The contact face of a vacuum gripper must seal on corrugated cartons with tape, flap edges and slight bulges, and lift 25 kg at 60 kPa of vacuum. It sits under a flat aluminium box of 380 x 250 mm. That box has 43 air inlets, each with its own shut-off valve, in five rows 44 mm apart. Rows of nine and eight alternate, 40 mm apart along the row, centred on the box. The part wears and is replaced on site. 200 a year for new machines.

Tape and flap edges stand proud of the board, so the face has to be soft and fairly thick: closed-cell foam sheet, 12 mm. Open-pored foam would let air in through its walls. It is cut by laser to 378 x 248 mm, 1 mm inside the box all round, so that its edge does not catch.

Each inlet gets its own 24 mm cell, and a leak under the tape then costs one cell only. Together the cells hold 43 x 452 mm² x 0.06 N/mm² = 1,166 N, against 245 N of carton.

Between neighbours in a row 16 mm of foam remain, and 17 mm at the pad's ends, enough width to seal when it is pressed down. The pad is glued to the box. The vacuum presses the carton against the foam, so the glue carries little more than the pad itself. A worn pad is peeled off.

The part in FreeCAD (millimetres):

```python
"""Foam pad."""

import FreeCAD as App
import Part
from FreeCAD import Vector

GRIPPER_L = 380
GRIPPER_W = 250
FOAM_T = 12
VALVE_PITCH = 40
FOAM_HOLE = 24
VALVES_AT = [((i - (8 - j % 2) / 2) * VALVE_PITCH, (j - 2) * VALVE_PITCH * 1.1) for j in range(5) for i in range(9 - j % 2)]


length, width = GRIPPER_L - 2, GRIPPER_W - 2
pad = Part.makeBox(length, width, FOAM_T, Vector(-length / 2, -width / 2, 0))
pad = pad.makeFillet(5, [e for e in pad.Edges if e.BoundBox.ZLength > FOAM_T / 2])
pad = pad.cut([Part.makeCylinder(FOAM_HOLE / 2, FOAM_T, Vector(x, y, 0)) for x, y in VALVES_AT])

result = pad
Part.show(result)
```
